- Backbone of a robot's vertical axis, 325 mm long. Datum: lower end, centreline, front of the back wall.
- Rail: 15 wide, 200 long, from height 6, M3 at 40 pitch.
- In line with it, M4 threads in the feet of the screw's bearing block (height 194, ±24.5) and the motor plate (244, ±15), both 58 wide.
- Carriage behind: M5 threads at ±35, heights 91 and 189; 4 mm dowels 13 right at 190, 13 left at 90.
- End plates: M4 at ±18 and ±38, 4 behind the datum face. The lower one carries a bearing and has 4 mm dowel holes at ±28.
- Sensor: M3 23 left, heights 106.5 and 123.5. Rear bracket: M4, ±15, height 270. Sockets M10 × 0.75: 37 left, heights 250, 268, 286.
- The slider is 84 wide; its ears reach ±55 from 44 forward.
- Loads: 310 N along the screw; 37 N, 101 ahead. 300 a year.

At the bottom of its travel the slide hangs below the carriage's lowest screws, so the housing must not bend there. A bare back wall has 94 × 8³/12 = 4000 mm⁴. Two sides, 4 mm thick and 43 mm deep, bring the section to about 210,000 mm⁴, some fifty times as much. They stop 1 mm short of the slider's ears and clear the slider by 1 mm on each side. This U is constant over the length, so I extrude it in 6063.

Screw and rail must be parallel or the nut binds. The rail's seat and one long seat for bearing block and motor plate are therefore milled from the front in one set-up, 1 mm deep. Each has a reference flank on the same side and 0.2 mm of room at the other.

The lower bearing is placed by two dowels in the foot, which is milled square. Counterbores sink the carriage's screw heads from the front, and those of block and motor plate from behind.

The model, in FreeCAD:

```python
"""Z housing. In the frame of the Z axis: x up, y to the left, z forward; its origin lies 106 above the lower end, on the centreline, at the front of the back wall.
Constants that give a height, such as Z_LOW, count from the bench, which is 290 below the lower end."""

import math
import FreeCAD as App
import Part
from FreeCAD import Vector

UP = (0, 0, 1)
DOWN = (0, 0, -1)
RIGHT = (1, 0, 0)
LEFT = (-1, 0, 0)
SIDES = (1, -1)
PITCH = {3: 0.5, 4: 0.7, 5: 0.8, 6: 1, 10: 0.75}  # M10 is the fine thread of the lead sockets
CLEARANCE = {3: 3.4, 4: 4.5, 5: 5.5, 6: 6.6}
COUNTERBORE = {3: 6, 4: 8, 5: 10}
SINK = {3: 3.2, 4: 4.2, 5: 5.2}  # counterbore depth that hides a cap head
DRILL_POINT = 140
LEAD_IN = 0.5
FIT = 0.02  # a pressed dowel's hole is this much under, and a bearing's sliding seat this much over
SLIP = 0.1  # play of the holes that go over a pair of dowels
DOWEL_IN = 7
LINE_W, LINE_DEEP = 2, 1  # the shallow lines of all profiles
GAP = 0.2
SOCKET_THREAD = 10
BEAM_Z = 430
RAIL_WIDTH, RAIL_PITCH = 15, 40  # miniature profile rail 15
Z_STROKE = 100
Z_HOME = 446
GUIDE_LENGTH, GUIDE_POSE, GUIDE_HALF = 200, Z_STROKE / 2, 37  # pose, half: middle and half length of what slides
SEAT = 1
SEAT_R = 3
SENSOR_V = 23
SENSOR_SCREWS = 17
HOUSING_SCREWS, HOUSING_DOWEL, HOUSING_DOWEL_U = (35, 49), 4, 13
Z_HALF, Z_BACK_T, Z_SIDE_T, Z_SIDE_H, Z_LINES = 47, 8, 4, 43, (6, 30)
Z_LOW = 290
Z_HIGH = 615
Z_END_SCREW_VS = (-38, -18, 18, 38)
Z_MID = Z_HOME - Z_STROKE / 2
BLOCK_Z, BLOCK_T, BLOCK_HALF, BLOCK_NOTCH = 476, 16, 29, (20, 22.5)
SCREW_SEAT_TOP, Z_END_DOWEL, Z_END_DOWEL_V = 566, 4, 28  # one seat lines up bearing block and motor plate with the rail, and two dowels the lower bearing
MOTOR_PLATE_Z = 530
MOTOR_PLATE_T = 8
MOTOR_PLATE_SCREW_V = 15
Z_SOCKET_V, Z_SOCKET_ZS = 37, {"z motor": 558, "brake": 576, "z home": 540}
Z_BUFFER_AT = (-(BLOCK_HALF + BLOCK_NOTCH[0]) / 2, 21)
BRACKET_SCREWS = (15, 560)


def grid(long, wide, z=0, x=0, y=0):
    """The four corners of a rectangle about (x, y)."""
    return [(x + i * long / 2, y + j * wide / 2, z) for i in SIDES for j in SIDES]


def hole(points, way, *steps):
    """A tool for a round hole at each point; steps are (diameter, depth) along its wall."""
    wall = [Vector(d / 2, 0, -deep) for d, deep in steps]
    floor = [Vector(0, 0, wall[-1].z)] if steps[-1][0] else []
    profile = Part.makePolygon([Vector(), *wall, *floor, Vector()])
    tool = Part.Face(profile).revolve(Vector(), Vector(0, 0, 1), 360)
    turn = App.Rotation(Vector(0, 0, -1), Vector(*way))
    return [tool.transformed(App.Placement(Vector(*p), turn).toMatrix()) for p in points]


def drilled(points, way, d, deep):
    return hole(points, way, (d, 0), (d, deep))


def point_of(d):
    return d / 2 / math.tan(math.radians(DRILL_POINT / 2))


def under_size(d):
    """The drill that goes before a reamer."""
    return round(d - 0.2, 1)


def dowel_hole(points, way, d, pin):
    """A blind reamed hole for that much of a dowel: the drill runs a little further and leaves its point."""
    under, deep, end = under_size(d), pin + LEAD_IN, pin + 2 * LEAD_IN
    return hole(points, way, (d + 2 * LEAD_IN, 0), (d, LEAD_IN), (d, deep), (under, deep), (under, end), (0, end + point_of(under)))


def tapped(points, way, m, deep):
    """A blind thread: the core hole runs two pitches further and ends in the drill's point."""
    core, end = m - PITCH[m], deep + 2 * PITCH[m]
    return hole(points, way, (m, 0), (m, deep), (core, deep), (core, end), (0, end + point_of(core)))


def counterbored(points, way, m, deep):
    sink = SINK[m]
    return hole(points, way, (COUNTERBORE[m], 0), (COUNTERBORE[m], sink), (CLEARANCE[m], sink), (CLEARANCE[m], deep))


def outline(*corners):
    """A flat face with square corners (point, r), each rounded."""
    arcs = []
    for i, (p, r) in enumerate(corners):
        back = (corners[i - 1][0] - p).normalize()
        ahead = (corners[(i + 1) % len(corners)][0] - p).normalize()
        middle = p + (back + ahead) * (r * (1 - math.sqrt(0.5)))
        arcs.append((p + back * r, middle, p + ahead * r))
    edges = []
    for i, arc in enumerate(arcs):
        edges.append(Part.LineSegment(arcs[i - 1][2], arc[0]).toShape())
        edges.append(Part.Arc(*arc).toShape())
    return Part.Face(Part.Wire(edges))


def slab(xs, ys, zs, radius):
    """A block between three pairs of coordinates, with its upright corners rounded."""
    plan = [(xs[0], ys[0]), (xs[1], ys[0]), (xs[1], ys[1]), (xs[0], ys[1])]
    face = outline(*[(Vector(x, y, min(zs)), radius) for x, y in plan])
    return face.extrude(Vector(0, 0, abs(zs[1] - zs[0])))


def both_sides(*half):
    """Corners of an outline that is symmetric about x = 0, from those on the right."""
    return [*half, *((-c[0], *c[1:]) for c in reversed(half))]


def rail_holes(z=0):
    count = int((GUIDE_LENGTH - 10) // RAIL_PITCH) + 1
    return [((k - (count - 1) / 2) * RAIL_PITCH, 0, z) for k in range(count)]


def sensor_holes(z=0):
    """The flag's edge stands in the light beam at home."""
    sensor_u = GUIDE_POSE - GUIDE_HALF - 4
    return [(sensor_u + s * SENSOR_SCREWS / 2, SENSOR_V, z) for s in SIDES]


HOUSING_HOLES = grid(2 * HOUSING_SCREWS[0], 2 * HOUSING_SCREWS[1])
HOUSING_DOWELS = [(s * HOUSING_DOWEL_U, s * (HOUSING_SCREWS[1] + 1), 0) for s in SIDES]


def z_housing_section(x):
    inner = Z_HALF - Z_SIDE_T
    corners = both_sides((Z_HALF, -Z_BACK_T, 1), (Z_HALF, Z_SIDE_H, 1), (inner, Z_SIDE_H, 0.5), (inner, 0, 1))
    return outline(*[(Vector(x, v, w), r) for v, w, r in corners])


BLOCK_SCREWS = [(BLOCK_Z + BLOCK_T / 2 - Z_MID, s * Z_BUFFER_AT[0], -Z_BACK_T) for s in SIDES]
MOTOR_PLATE_SCREWS = [(MOTOR_PLATE_Z + MOTOR_PLATE_T / 2 - Z_MID, s * MOTOR_PLATE_SCREW_V, -Z_BACK_T) for s in SIDES]
BRACKET_HOLES = [(BRACKET_SCREWS[1] - Z_MID, s * BRACKET_SCREWS[0], -Z_BACK_T) for s in SIDES]
Z_END_HOLES = [(v, -Z_BACK_T / 2, 0) for v in Z_END_SCREW_VS]
Z_END_DOWELS = [(s * Z_END_DOWEL_V, -Z_BACK_T / 2, 0) for s in SIDES]
Z_SOCKET_HOLES = {key: (z - Z_MID, Z_SOCKET_V, -Z_BACK_T) for key, z in Z_SOCKET_ZS.items()}


def on_carriage(points, w):
    """Points of the X carriage, in the frame of the Z axis."""
    return [(BEAM_Z + v - Z_MID, -u, w) for u, v, _ in points]


housing = z_housing_section(Z_LOW - Z_MID).extrude(Vector(Z_HIGH - Z_LOW, 0, 0))
lines = [
    Part.makeBox(Z_HIGH - Z_LOW, 2 * LINE_DEEP, LINE_W, Vector(Z_LOW - Z_MID, s * Z_HALF - LINE_DEEP, w - LINE_W / 2))
    for s in SIDES
    for w in Z_LINES
]
housing = housing.cut(lines)

# The rail lies against a reference flank.
rail_seat = slab((-GUIDE_LENGTH / 2 - SEAT_R, GUIDE_LENGTH / 2 + SEAT_R), (-RAIL_WIDTH / 2, RAIL_WIDTH / 2 + GAP), (-SEAT, 0), SEAT_R)
screw_seat = slab((BLOCK_Z - SEAT_R - Z_MID, SCREW_SEAT_TOP - Z_MID), (-BLOCK_HALF, BLOCK_HALF + GAP), (-SEAT, 0), SEAT_R)
housing = housing.cut(rail_seat).cut(screw_seat).removeSplitter()

holes = drilled(rail_holes() + sensor_holes(), DOWN, 3, Z_BACK_T)
holes += counterbored(on_carriage(HOUSING_HOLES, 0), DOWN, 5, Z_BACK_T)
holes += drilled(on_carriage(HOUSING_DOWELS, 0), DOWN, HOUSING_DOWEL + SLIP, Z_BACK_T)
holes += counterbored(BLOCK_SCREWS + MOTOR_PLATE_SCREWS, UP, 4, Z_BACK_T)
holes += drilled(BRACKET_HOLES, UP, 4, Z_BACK_T)
holes += drilled(Z_SOCKET_HOLES.values(), UP, SOCKET_THREAD, Z_BACK_T)
for z, way in ((Z_LOW, RIGHT), (Z_HIGH, LEFT)):
    holes += tapped([(z - Z_MID, v, w) for v, w, _ in Z_END_HOLES], way, 4, 8.5)
holes += dowel_hole([(Z_LOW - Z_MID, v, w) for v, w, _ in Z_END_DOWELS], RIGHT, Z_END_DOWEL - FIT, DOWEL_IN)
housing = housing.cut(holes)

result = housing.removeSplitter()
Part.show(result)
```
